The lift motor of a robot drives its screw by a toothed belt, and must slide along the arm to tension it. Design the piece that carries the motor against the underside of an aluminium deck. With the motor's axis as origin, x along the arm: the deck has a window of 86 x 84 mm, through which the 80 mm square motor stands up, and four slots along x, 6.35 mm wide, centred at x ±28, y ±49, for M5 screws from above. The motor has a 70 mm pilot, 3 mm high, and four M6 screws on a 90 mm circle. Below, the belt pulls the shaft with at most 840 N, 28 mm under the deck. The casting's walls leave 120 mm across the arm. There are 200 robots a year, with one each.

A flat plate does this: it slides under the deck, and the slot screws pull it up tight. It measures 90 x 114 mm, which reaches past the window to the slots at y ±49 and stays inside the 120 mm.

All eight screws come from above, and there is no room to hold nuts below, so the plate itself is tapped. In 6.35 mm of steel the M6 and M5 screws each hold over about one diameter of thread. Aluminium would want about twice that, and so a thicker plate nearer the belt. Mild steel S235, zinc plated, is enough.

Friction holds the belt tension: four M5 screws at 5 kN each, at 0.15, give 3 kN against 840 N. The belt's pull below the plate tips it with 840 x 28 mm = 24 N m, about 210 N on each of two screws.

The blank is laser cut. The 70 mm pilot hole is bored, because it locates the motor, and the screw holes are tapped.

The model, in FreeCAD:

```python
"""J3 motor plate."""

import FreeCAD as App
import Part
from FreeCAD import Vector
from math import cos, radians, sin


def polar(pcd, count, start=0.0, centre=(0, 0)):
    turns = [radians(start + 360 * k / count) for k in range(count)]
    return [(centre[0] + pcd / 2 * cos(a), centre[1] + pcd / 2 * sin(a)) for a in turns]


LEAD_IN = 0.5
SERVO_PILOT = 70
SERVO_PCD = 90
SERVO_SCREW = 6
J3_PLATE = (90, 114)
J3_SLOTS = (28, 49)
MOTOR_PLATE_T = 6.35


def corners(width, height, centre=(0, 0)):
    return [(centre[0] + i * width / 2, centre[1] + j * height / 2) for i in (-1, 1) for j in (-1, 1)]


def turned(profile):
    """A solid of revolution about Z from (diameter, z) corners."""
    points = [Vector(d / 2, 0, z) for d, z in profile]
    face = Part.Face(Part.makePolygon(points + points[:1]))
    return face.revolve(Vector(0, 0, 0), Vector(0, 0, 1), 360)


def bore(shape, profile, places, z):
    """Sinks a hole of this (diameter, depth) profile at each place."""
    cutter = turned([(0, 0), *[(d, -depth) for d, depth in profile], (0, -profile[-1][1])])
    for x, y in places:
        shape = shape.cut(cutter.translated(Vector(x, y, z)))
    return shape


def plain(d, depth):
    return [(d, 0), (d, depth)]


def seat(d, depth):
    return [(d + 2 * LEAD_IN, 0), (d, LEAD_IN), (d, depth)]


def motor_holes(pcd, centre=(0, 0)):
    return polar(pcd, 4, 45, centre)


def slot_holes(slots, x=0):
    return corners(2 * slots[0], 2 * slots[1], (x, 0))


def motor_plate_blank(size, thickness):
    width, height = size
    blank = Part.makeBox(width, height, thickness, Vector(-width / 2, -height / 2, 0))
    upright = [e for e in blank.Edges if e.BoundBox.ZLength > thickness / 2]
    return blank.makeFillet(4, upright)


plate = motor_plate_blank(J3_PLATE, MOTOR_PLATE_T)
plate = bore(plate, seat(SERVO_PILOT, MOTOR_PLATE_T), [(0, 0)], MOTOR_PLATE_T)
plate = bore(plate, plain(SERVO_SCREW, MOTOR_PLATE_T), motor_holes(SERVO_PCD), MOTOR_PLATE_T)
plate = bore(plate, plain(5, MOTOR_PLATE_T), slot_holes(J3_SLOTS), MOTOR_PLATE_T)

result = plate
Part.show(result)
```
